One turn of this part moves a 21-pocket tool drum by one pocket: it carries a 16 mm roller on a 6 mm stud that drives the drum's Geneva wheel, locks the wheel between steps, and shows a sensor when the lock is on. Heights count from the underside of the wheel, which is 12 mm thick, 193 mm in radius and 195 mm away, with slots 16.2 mm wide and locking arcs of 17.6 mm radius; a 12 mm sensor looks down from 26 mm, 51 mm from the driver's axis on the side away from the drum, two 6007 bearings (bore 35 mm) sit at 34 to 48 and 109 to 123 mm, an M35x1.5 locknut 8 mm high clamps them from above, and a motor shaft of 18 mm with a 6 mm key reaches down to 109 mm. The motor gives 30 N m at peak and coasts an estimated 34 to 60° after the signal; 500 drivers a year are each greased yearly.

For the roller to enter the slots in line, its crank must be 195 × sin(180° / 21) = 29.06 mm. The wheel then moves during 163° of the turn and rests during 197°.

While it rests, a segment of 17.5 mm radius fills one of its arcs with 0.1 mm of play. On the roller's side the segment is cut away, so that the wheel can pass.

The crank's rim has a 58 mm lobe over 120°, in the middle of the rest. The signal is thus on only while the drum is locked, and the coasting ends on the lobe. Elsewhere the rim is 38 mm in radius, short of the sensor.

As the roller crosses the line between the axes, its force is 30 / 0.029 = 1.03 kN. Acting 27 mm below the bearing's shoulder, it bends the shaft with 28,000 / 4,000 = 7 N/mm². If the drum jams elsewhere in the step, the lever is shorter: 60° off that line it is 11 mm, and the force 30 / 0.011 = 2.7 kN. Nearer the slot's mouth it can grow until the 6 mm stud bends. Even 10 kN, more than the stud can bear, would bend the shaft with only 270,000 / 4,000 = 68 N/mm², so ductile iron will do. Casting saves turning 116 mm bar down to 35 mm. Only the segment slides, so only it is nitrided. The shaft keeps 4 mm of wall over the keyway.

The model, in CadQuery:

```python
"""Geneva driver. Shaft, crank with the count lobe, and locking segment. z = 0 lies 86 below the wheel's underside."""

import cadquery as cq
from math import cos, hypot, radians, sin, sqrt, tan


def polar(radius, angle, centre=(0, 0)):
    return (centre[0] + radius * cos(radians(angle)), centre[1] + radius * sin(radians(angle)))


CAST_CORNER = 6
BASE_TOP = 225
POCKETS = 21
POCKET_PITCH = 360 / POCKETS
GENEVA_CENTRES = 195
GENEVA_CRANK = GENEVA_CENTRES * sin(radians(POCKET_PITCH / 2))
GENEVA_ROLLER_D = 16
GENEVA_STUD = (6, 8, 16)
GENEVA_LOCK_R = 17.5
GENEVA_R = hypot(GENEVA_CENTRES * cos(radians(POCKET_PITCH / 2)), GENEVA_ROLLER_D / 2)
GENEVA_Z = 86
CRANK_Z, CRANK, CRANK_R, LOBE_R = 100, 10, 38, 58
INDEX_BEARING = (35, 62, 14)  # 6007-2RS; the shaft keeps 4 of wall over the motor's keyway
INDEX_BEARING_Z = (120, 195)
INDEX_FLANGE = 12
INDEX_SHAFT_TOP = 222
MOTOR_SHAFT = (18, 42)
MOTOR_Z = BASE_TOP + INDEX_FLANGE

UNDERCUT = (2, 0.3)  # wide and deep, where a ground seat meets its shoulder
NUT_RELIEF = (3, 1.15)
KEY_SIZE, KEY_ANGLE, KEYWAY = (6, 20), 30, 2.8  # DIN 6885, for the 18 shaft
KEYWAY_CORNER = 0.5
CRANK_ROOT = 1
KEY_Z = MOTOR_Z - MOTOR_SHAFT[1] + 4
INDEX_NUT_Z = INDEX_BEARING_Z[1] + INDEX_BEARING[2]
CRANK_TOP, INDEX_SHOULDER_D = CRANK_Z + CRANK, 41
LOBE_SPAN = 120  # degrees, in the middle of a dwell of 197: the sensor is on only while the drum is locked, and the driver runs on 34 to 60
WHEEL_ROOM_R, HORN_R = GENEVA_R + 1.5, 2  # the segment is cut away for the wheel, and its horns are rounded
MOTOR_BORE_FLOOR, DRIVER_CENTRE = MOTOR_Z - MOTOR_SHAFT[1] - 8, MOTOR_SHAFT[0] + 1
SHOULDER_COVE = (INDEX_BEARING[0] / 2 - UNDERCUT[1] + UNDERCUT[0] / 2, INDEX_BEARING_Z[0] + UNDERCUT[0] / 2)  # radius and z of the round undercut's centre
THREAD_COVE = (INDEX_BEARING[0] / 2 - NUT_RELIEF[1] + NUT_RELIEF[0] / 2, INDEX_NUT_Z)  # likewise of the thread's relief
RUN_OUT_Z, RUN_OUT_D = KEY_Z - 6, 8  # a cross hole under the upper bearing, for the keyway's chips

seat, lead, depth = INDEX_BEARING[0] / 2, NUT_RELIEF[1], MOTOR_SHAFT[0] / 2 + KEYWAY

crank = (
    cq.Workplane("XY", origin=(0, 0, CRANK_Z))
    .moveTo(*polar(CRANK_R, LOBE_SPAN / 2))
    .threePointArc((-CRANK_R, 0), polar(CRANK_R, -LOBE_SPAN / 2))
    .lineTo(*polar(LOBE_R, -LOBE_SPAN / 2))
    .threePointArc((LOBE_R, 0), polar(LOBE_R, LOBE_SPAN / 2))
    .close()
    .extrude(CRANK)
    .edges("|Z")
    .fillet(CAST_CORNER)
)

wheel_room = (
    cq.Workplane("XY", origin=(GENEVA_CENTRES, 0, GENEVA_Z))
    .circle(WHEEL_ROOM_R)
    .extrude(CRANK_Z - GENEVA_Z)
)
locking_segment = (
    cq.Workplane("XY", origin=(0, 0, GENEVA_Z))
    .circle(GENEVA_LOCK_R)
    .extrude(CRANK_Z - GENEVA_Z)
    .cut(wheel_room)
    .edges("|Z")
    .fillet(HORN_R)
)

# half the height of each cove where it breaks out of the seat
shoulder_rise = sqrt((UNDERCUT[0] / 2) ** 2 - (SHOULDER_COVE[0] - seat) ** 2)
thread_rise = sqrt((NUT_RELIEF[0] / 2) ** 2 - (THREAD_COVE[0] - seat) ** 2)
shaft = (
    cq.Workplane("XZ")
    .moveTo(0, CRANK_TOP)
    .lineTo(INDEX_SHOULDER_D / 2, CRANK_TOP)
    .lineTo(INDEX_SHOULDER_D / 2, INDEX_BEARING_Z[0])
    .lineTo(SHOULDER_COVE[0], INDEX_BEARING_Z[0])
    .threePointArc((seat - UNDERCUT[1], SHOULDER_COVE[1]), (seat, SHOULDER_COVE[1] + shoulder_rise))
    .lineTo(seat, THREAD_COVE[1] - thread_rise)
    .threePointArc((seat - NUT_RELIEF[1], THREAD_COVE[1]), (seat, THREAD_COVE[1] + thread_rise))
    .lineTo(seat, INDEX_SHAFT_TOP - lead)
    .lineTo(seat - lead, INDEX_SHAFT_TOP)
    .lineTo(0, INDEX_SHAFT_TOP)
    .close()
    .revolve(360, (0, 0, 0), (0, 1, 0))
)

# The sharp inside corners, on both sides of the crank.
reach = INDEX_SHOULDER_D / 2 + 1
driver = (
    crank.union(locking_segment)
    .union(shaft)
    .edges(cq.selectors.BoxSelector((-reach, -reach, CRANK_Z - 1), (reach, reach, CRANK_TOP + 1), boundingbox=True))
    .fillet(CRANK_ROOT)
)

stud_hole = (
    cq.Workplane("XY", origin=(GENEVA_CRANK, 0, CRANK_Z))
    .circle(GENEVA_STUD[0] / 2)
    .extrude(CRANK)
)
motor_bore = (
    cq.Workplane("XY", origin=(0, 0, MOTOR_BORE_FLOOR))
    .circle(MOTOR_SHAFT[0] / 2)
    .extrude(INDEX_SHAFT_TOP - MOTOR_BORE_FLOOR)  # keyed hub 18
)
centre_hole = (
    cq.Workplane("XZ")
    .polyline([
        (0, INDEX_SHAFT_TOP),
        (DRIVER_CENTRE / 2, INDEX_SHAFT_TOP),
        (0, INDEX_SHAFT_TOP - DRIVER_CENTRE / 2 / tan(radians(30))),
    ])
    .close()
    .revolve(360, (0, 0, 0), (0, 1, 0))
)
keyway = (
    cq.Workplane("XY", origin=(depth / 2, 0, RUN_OUT_Z))
    .rect(depth, KEY_SIZE[0])
    .extrude(INDEX_SHAFT_TOP - RUN_OUT_Z)
    .edges("|Z")
    .fillet(KEYWAY_CORNER)
    .rotate((0, 0, 0), (0, 0, 1), KEY_ANGLE)
)
run_out = (
    cq.Workplane("YZ", origin=(0, 0, RUN_OUT_Z))
    .circle(RUN_OUT_D / 2)
    .extrude(2 * seat)
    .rotate((0, 0, 0), (0, 0, 1), KEY_ANGLE)
)

result = driver.cut(stud_hole).cut(motor_bore).cut(centre_hole).cut(keyway).cut(run_out)
```
